A prosthetic knee needs a drag on its swing and a cushion at the end of it. Both sit in the head, between two cheeks 32 mm apart. One part shall hold them and also anchor the head plate. Datum: the axis of the 10 mm front pin that crosses the head, x forward, z up.

- Head plate: underside at z = 16.5, front edge at x = 27. Two M6 screws come down at x = −5.5 and 11 and reach 9 mm into the part. The wearer's proof load tips the plate forward about its front edge with 81 N m.
- Absorber: a bought unit, M10×1 over 36 mm, with a 3 mm lock nut near its middle. Its axis rises forward at 35°, passes under the pin at 11.25 mm from the pin's axis, measured square to both, and lies 4 mm right of the middle. It stops up to 6 J in 7.5 mm.
- Drag: an 8.3 mm friction shoe with disc springs presses rearward on the pin, level with it and 8 mm left of the middle. Set by an M10 screw.
- Both settings must be reached from the front.
- The pin turns and must not touch the part.
- Behind the part a link turns about x = −23.5, z = 0. Its eye has a radius of 12 mm and must not touch the part either.

The absorber's average force is 6 J / 7.5 mm = 0.8 kN. The head plate pulls harder: if its two M6 screws alone hold the 81 N m, the rear one, 32.5 mm from the front edge, takes 2.0 kN and the front one, at 16 mm, 1.0 kN. On 9 mm of M6 thread 2.0 kN is some 14 MPa in shear, so aluminium 7075 does, milled from solid, tumbled and anodised. The block fills the full 32 mm between the cheeks and braces them. Its rear end, at x = −11, clears the link's eye by 2.3 mm.

Its rear lower corner is cut away round the pin. One face there stands square to the absorber's axis, 7 mm from the pin's centre, which clears the pin by 2 mm and seats the lock nut flat. The absorber's hole runs from this face out of the front, so a screwdriver reaches the unit's slotted end.

The brake bore is parallel to x: M10 for the first 11 mm from the front, then 8.5 mm to guide the shoe. The two bores lie side by side, 12 mm apart across the head.

Two M6 threads take the head plate's screws, 11.5 mm deep in front and right through the 9.5 mm at the rear. Two 5 mm dowels pass right through into both cheeks, so the pull reaches the cheeks in shear and needs no screws from the side.

The part in CadQuery (millimetres):

```python
"""Damper block. Drawn as seen from the right, about the middle plane: x is forward, y up and z to the right.
The brief's datum, the front pin's axis, lies at x = 0, y = 103."""

import math
import cadquery as cq

PIVOT_A = (0, 103)  # axis of the front pin
GAP = 1  # this and the two thicknesses below only serve to give SIDE_Y, half the 32 mm between the cheeks
REAR_LINK_T = 16
ROCKER_T = 6
ROCKER_Y = REAR_LINK_T / 2 + GAP
SIDE_Y = ROCKER_Y + ROCKER_T + GAP
LEAD = 0.3  # lead-in of bores
PITCH = {3: 0.5, 4: 0.7, 5: 0.8, 6: 1, 8: 1.25, 10: 1.5}
POINT = 140
HEAD_X, HEAD_Z = 4, 119.5  # middle and underside of the head plate
HEAD_L = 46
HEAD_FRONT = HEAD_X + HEAD_L / 2
BLOCK_REAR, BLOCK_UNDERSIDE, BLOCK_CHIN, BLOCK_FACE, BLOCK_WALL, BLOCK_CORNER, BLOCK_HOLLOW = -11, 110, 95.5, 7, 2, 1, 6.5
BLOCK_DOWELS = [(2, 114.5), (19.5, 114.5)]
BLOCK_DOWEL_SEAT_D = 4.98
BLOCK_SCREW_X, BLOCK_THREAD = (-5.5, 11), 11.5
ABSORBER_TILT, ABSORBER_DROP, ABSORBER_Y = 35, 11.25, -4
ABSORBER_D = 10
ABSORBER_L = 36
BRAKE_Y = 8
BRAKE_SCREW_D = 10
BRAKE_THREAD = 11


def polar(centre, radius, angle):
    return (centre[0] + radius * math.cos(math.radians(angle)), centre[1] + radius * math.sin(math.radians(angle)))


def offset_from(centre, way, ahead, aside):
    """The point that lies ahead along a bearing, and then aside to the left of it."""
    return polar(polar(centre, ahead, way), aside, way + 90)


def on_absorber(along, drop=ABSORBER_DROP):
    return offset_from(PIVOT_A, ABSORBER_TILT, along, -drop)


def drill_tip(d):
    return d / 2 / math.tan(math.radians(POINT / 2))


def drilled_depth(size, depth):
    return depth + 2.5 * PITCH[size]


def tapped(size, depth):
    """A blind tapped hole, down from y = 0."""
    core, floor = size - PITCH[size], drilled_depth(size, depth)
    return (
        cq.Workplane("XY")
        .polyline([(0, 0), (size / 2, 0), (size / 2, -depth), (core / 2, -depth), (core / 2, -floor), (0, -floor - drill_tip(core))])
        .close()
        .revolve(360, (0, 0, 0), (0, 1, 0))
    )


corner, chin = on_absorber(BLOCK_FACE, ABSORBER_DROP + ABSORBER_D / 2 + BLOCK_WALL), (HEAD_FRONT, BLOCK_CHIN)
hollow = (corner[0] - (BLOCK_UNDERSIDE - corner[1]) * math.tan(math.radians(ABSORBER_TILT)), BLOCK_UNDERSIDE)

# body, with the dowel bores and their lead-ins
block = (
    cq.Workplane("XY")
    .polyline([(BLOCK_REAR, HEAD_Z), (BLOCK_REAR, BLOCK_UNDERSIDE), hollow, corner, chin, (HEAD_FRONT, HEAD_Z)])
    .close()
    .extrude(SIDE_Y, both=True)
    .faces(">Z")
    .workplane(origin=(0, 0, 0))
    .pushPoints(BLOCK_DOWELS)
    .hole(BLOCK_DOWEL_SEAT_D)
    .edges("%CIRCLE")
    .chamfer(LEAD)
)
for at, radius in ((hollow, BLOCK_HOLLOW), (corner, BLOCK_CORNER), (chin, BLOCK_CORNER)):
    block = block.edges(cq.selectors.NearestToPointSelector((*at, 0))).fillet(radius)

# screws from the head plate
for x in BLOCK_SCREW_X:
    block = block.cut(tapped(6, BLOCK_THREAD).translate((x, HEAD_Z, 0)))

# absorber bore
absorber = (
    cq.Workplane(cq.Plane(origin=(*on_absorber(BLOCK_FACE), -ABSORBER_Y), normal=(*polar((0, 0), 1, ABSORBER_TILT), 0)))
    .circle(ABSORBER_D / 2)
    .extrude(ABSORBER_L)
)
block = block.cut(absorber)

# brake screw
block = (
    block.faces(">X")
    .workplane(origin=(HEAD_FRONT, PIVOT_A[1], -BRAKE_Y))
    .cboreHole(BRAKE_SCREW_D - PITCH[BRAKE_SCREW_D], BRAKE_SCREW_D, BRAKE_THREAD, HEAD_FRONT)
)

result = block
```
